A cast connection box on a robot's arm is open on the side that faces the arm, and this part closes it. The box's rim measures 228 x 90 mm with 12 mm corner radii. From the rim's lower rear corner, two M8 screws pass at 17 and 154 mm forward, both 58 mm up; they clamp the box, through this part, on two as-cast pads. The box is wired first, so the part must then slip in between box and pads. It keeps out dust and spatter and carries no load but the screws' clamping. One per robot, 1,000 a year.

Everything here is flat, so it is a flat blank of S235, laser cut and painted, with nothing to bend or tap. The outline follows the box's rim exactly, so no edge stands out to catch on.

The screws squeeze it between post and pad, metal on metal, so it needs no strength of its own. At 1.52 mm it lies flat and can be pushed in from above with the box held just off the pads. It also takes little from the thread engagement of the M8 screws. The two holes are 9 mm, the usual clearance, as the screws and not the plate position the box.

The part in build123d (millimetres):

```python
"""User box back. x points forward, y up and z from the arm toward the box; the origin is on the arm's elbow axis, so the rim's lower rear corner is at (-28, 62)."""

from math import acos, atan2, cos, degrees, hypot, radians, sin
from build123d import *

def polar(radius, angle, centre=(0, 0)):
    return centre[0] + radius * cos(radians(angle)), centre[1] + radius * sin(radians(angle))


def box(u0, u1, v0, v1, r):
    return [(u, v, r) for u in (u0 + r, u1 - r) for v in (v0 + r, v1 - r)]


ELBOW_RISE = 120
SIDE_PADS = [(126, ELBOW_RISE), (-11, ELBOW_RISE)]
USER_FRONT = 200
USER_FLOOR = 62
USER_BOX, USER_SHEET = box(-28, USER_FRONT, USER_FLOOR, 152, 12), 1.52


def outline(circles):
    """The face inside a band drawn tight round the circles."""
    reach = [max(circles, key=lambda c: c[0] * cos(radians(a + 0.3)) + c[1] * sin(radians(a + 0.3)) + c[2]) for a in range(360)]
    corners = [c for c, before in zip(reach, reach[-1:] + reach) if c != before]
    with BuildSketch() as sketch:
        if not corners:
            with Locations(reach[0][:2]):
                Circle(reach[0][2])
        else:
            pairs = list(zip(corners, corners[1:] + corners[:1]))
            normals = [degrees(atan2(b[1] - a[1], b[0] - a[0]) - acos((a[2] - b[2]) / hypot(b[0] - a[0], b[1] - a[1]))) for a, b in pairs]
            with BuildLine():
                for (a, b), enter, leave in zip(pairs, normals[-1:] + normals, normals):
                    ThreePointArc(polar(a[2], enter, a), polar(a[2], enter + (leave - enter) % 360 / 2, a), polar(a[2], leave, a))
                    Line(polar(a[2], leave, a), polar(b[2], leave, b))
            make_face()
    return sketch.sketch


outlines = [USER_BOX]
thickness = USER_SHEET
holes = [(9, SIDE_PADS)]
windows = ()

with BuildPart() as part:
    with BuildSketch():
        add([outline(o) for o in outlines])
        for window in windows:
            add(outline(window), mode=Mode.SUBTRACT)
        for diameter, points in holes:
            with Locations(*points):
                Circle(diameter / 2, mode=Mode.SUBTRACT)
    extrude(amount=thickness)

result = part.part
```
